Needed: a levelling piece for the inner face of a belt tray's low front wall, 2,000 a year. It is glued to the wall before a suede-covered liner panel goes on, and it backs up the panel between the folded edges that lie behind its border.

Heights are from the wall's lower edge.

- The tray's leather cover, 0.5 mm thick, is turned over the rim and comes down to 32.5 mm.
- The panel's own suede, also 0.5 mm, is turned behind it. It lies over the leather at the top and reaches up to 15 mm at the bottom.
- At the ends, the suede leaves 263.2 mm clear, centred on the wall.
- Both folds are hand work, so their edges are not exact.

The clear field is a strip 263.2 mm long and 17.5 mm high. I keep 2 mm away from every fold, because a hand-turned edge that landed on the filler would raise a ridge under the suede. That leaves a piece of 259.2 x 13.5 mm.

At the top, leather and suede lie on each other and make 1 mm, so the filler is 1 mm card. The panel then rests at one level on the fold above and on the card in the middle.

Without it, the panel would be glued only round its border and would give under a thumb. The piece is a plain rectangle without features, cut on a steel-rule die.

CAD program (CadQuery, mm):

```python
"""Front filler."""

import cadquery as cq

LENGTH = 300
FRONT_HEIGHT = 46
WALL = 4  # MDF inside the walls
BOARD = 3  # MDF inside base, rails, dividers and ramp
CARD = 1  # card inside and behind the liners
THIN_CARD = 0.5  # card on and under the base
SKIN = 0.5  # leather and suede
FOLD = 0.5  # inside radius of every fold; the boards' edges are sanded to it but drawn sharp
PAD_PLAY = 0.8  # liners and floor pad are this much shorter than their room
RIM_TURN = 12  # leather turned inside the walls
LINING_TURN = 10  # suede turned behind a card
TURN_GAP = 2  # between a turn-in and the filler or seat beside it
BOX_Z = 2 * SKIN
BOX_LENGTH = LENGTH - 2 * SKIN
BOX_FRONT = FRONT_HEIGHT - SKIN - BOX_Z
PAD = CARD + 2 * SKIN
ROUND = FOLD + SKIN  # outside radius of a fold
OPEN_LENGTH = BOX_LENGTH - 2 * (WALL + SKIN)
IN_LENGTH = OPEN_LENGTH - 2 * PAD
FLOOR_Z = BOX_Z + BOARD + THIN_CARD + SKIN
PAD_LENGTH = IN_LENGTH - PAD_PLAY - 2 * ROUND
PAD_FOOT = FLOOR_Z - BOX_Z + ROUND

FILLER_INSET, FILLER_DROP = LINING_TURN + TURN_GAP, RIM_TURN + TURN_GAP

height = BOX_FRONT
bottom = PAD_FOOT + FILLER_INSET
top = height - FILLER_DROP

result = cq.Workplane("XY", origin=(0, bottom, 0)).box(
    PAD_LENGTH - 2 * FILLER_INSET, top - bottom, CARD, centered=(True, False, False)
)
```
